Across the front and the rear of a robot's lifting frame runs a member that carries the end of the load plate and locates it.

- Spans 468 mm between two longitudinal members and is joined to both. Their faces are 40 high, and the plate lies flush on top of everything.
- Carries up to 2.2 kN, spread along it by the plate.
- Holds an 8 mm dowel, 20 long, which stands 7 above the top, 100 to one side of the middle. The plate is lifted off and put back on it during service.
- The front one holds a small cable guide under it, 30 to the other side of the middle, by an M5 thread in the guide's top. Nothing of that joint may stand above the top face.
- Front and rear should be the same piece: 400 a year.

The load is modest and spread, so a plain bar laid flat is enough. At 40 x 20 its section modulus is 2,667 mm³. 2.2 kN spread over 468 mm gives 129 N m and 48 MPa, or about 58 MPa across the countersunk hole near the middle, even if the ends are taken as free to turn. S235 flat bar is sawn to 468 and welded between the side members.

Only 20 mm of height is used, which leaves room below for the cable guide.

The dowel has 13 mm of its length in the bar. Its 8 mm hole goes right through, so a worn dowel can be driven out from below, and a chamfer at the top leads the new one in. It is reamed after welding, because the frame moves as it cools and the dowels place the plate.

The cable guide's screw goes in from above, in a 90° countersink, so that the plate lies flat over it.

The part in build123d (millimetres):

```python
"""End bar."""

from build123d import *

DOWEL_D = 8
DOWEL_Y = -100
BAR_W = 40
BAR_T = 20
SIDE_BAR_Y = 234
EYE_Y = 30
CLEAR = {3: 3.4, 4: 4.5, 5: 5.5, 6: 6.6, 8: 9}  # ISO 273 clearance holes
SUNK_HEAD = 2.24  # ISO 10642 head, in thread diameters
LEAD_IN = 0.5
UP = (Align.CENTER, Align.CENTER, Align.MIN)
DOWN = (Align.CENTER, Align.CENTER, Align.MAX)


def lead_in(d, points, z, way=1):
    """Chamfers the mouths of bores in the face at z, which looks that way along z."""
    with Locations(*[Location((x, y, z), (90 - 90 * way, 0, 0)) for x, y in points]):
        Cone(d / 2 - LEAD_IN, d / 2 + LEAD_IN, 2 * LEAD_IN, align=DOWN, mode=Mode.SUBTRACT)


with BuildPart() as bar:
    Box(2 * SIDE_BAR_Y, BAR_W, BAR_T, align=UP)
    with Locations((EYE_Y, 0, BAR_T)):
        CounterSinkHole(CLEAR[5] / 2, SUNK_HEAD * 5 / 2, BAR_T, 90)
    with Locations((DOWEL_Y, 0, BAR_T)):
        Hole(DOWEL_D / 2)
    lead_in(DOWEL_D, [(DOWEL_Y, 0)], BAR_T)

result = bar.part
```
